- One side of a robot arm's forearm: it ties two servos together on their rear faces. A second piece does the same on the output side and shares the load.
- Datum: elbow axis. The wrist axis is parallel to it, 86 mm away.
- The servos lie tail to tail between the axes, each 20 mm wide. Each rear face has four M2 threads, 6 mm deep, 12.5 and 27.5 mm from its own axis and 7.5 mm either side of the centreline.
- On each axis a 20 mm disc turns, starting 1.4 mm off the rear face.
- Fork legs sweep past 5 mm off the rear face.
- Load: 1.96 N·m about the elbow axis, for both pieces together.
- Indoor use, 2,000 a year.

Both rear faces lie in one plane, so a flat plate is enough: 2 mm 5052-H32, laser-cut, deburred and anodised.

The thickness suits the space. Plate and M2 screw head together stand 3.6 mm high, which leaves 1.4 mm under the passing fork legs. An M2 × 6 screw keeps 4 mm of thread in the servo.

The plate is as wide as the servos, 20 mm, and 70 mm long. The turning discs start lower than its outer face, so each end is cut to an 11 mm radius about its axis and clears the 20 mm disc by 1 mm.

The weakest section is across a pair of screw holes, with a section modulus of about 84 mm³. Half the stall moment gives 980/84 = 12 MPa, far below what the alloy stands. A 9 mm window lies in the middle, where the section is still stronger than at the holes.

CAD program (FreeCAD, mm):

```python
"""Forearm plate."""

import math

import FreeCAD as App
import Part
from FreeCAD import Vector

SHEET = 2
CLEAR = {2: 2.2, 2.5: 2.7, 3: 3.3, 4: 4.4}
SERVO_W = 20
CASE_HOLES = [(x, y) for x in (12.5, 27.5) for y in (-7.5, 7.5)]
FOREARM = 86
CRADLE_R = 11
WINDOW_D = 9


def forearm_outline():
    x0, x1 = 8, FOREARM - 8
    y = SERVO_W / 2
    # half width of the cradle where it meets the end of the plate
    h = math.sqrt(CRADLE_R**2 - x0**2)
    right = Part.Arc(Vector(x1, -h, 0), Vector(FOREARM - CRADLE_R, 0, 0), Vector(x1, h, 0))
    left = Part.Arc(Vector(x0, h, 0), Vector(CRADLE_R, 0, 0), Vector(x0, -h, 0))
    bottom = Part.makePolygon(
        [Vector(x0, -h, 0), Vector(x0, -y, 0), Vector(x1, -y, 0), Vector(x1, -h, 0)]
    )
    top = Part.makePolygon(
        [Vector(x1, h, 0), Vector(x1, y, 0), Vector(x0, y, 0), Vector(x0, h, 0)]
    )
    return Part.Face(Part.Wire(bottom.Edges + [right.toShape()] + top.Edges + [left.toShape()]))


plate = forearm_outline().extrude(Vector(0, 0, SHEET))

# the upright edges are the corners at the two ends
ends = [e for e in plate.Edges if abs(e.CenterOfMass.z - SHEET / 2) < 1e-6]
plate = plate.makeFillet(0.8, ends)

holes = [Part.makeCylinder(WINDOW_D / 2, SHEET + 2, Vector(FOREARM / 2, 0, -1))]
for x, y in CASE_HOLES + [(FOREARM - x, y) for x, y in CASE_HOLES]:
    holes.append(Part.makeCylinder(CLEAR[2] / 2, SHEET + 2, Vector(x, y, -1)))
plate = plate.cut(holes)

result = plate
Part.show(result)
```
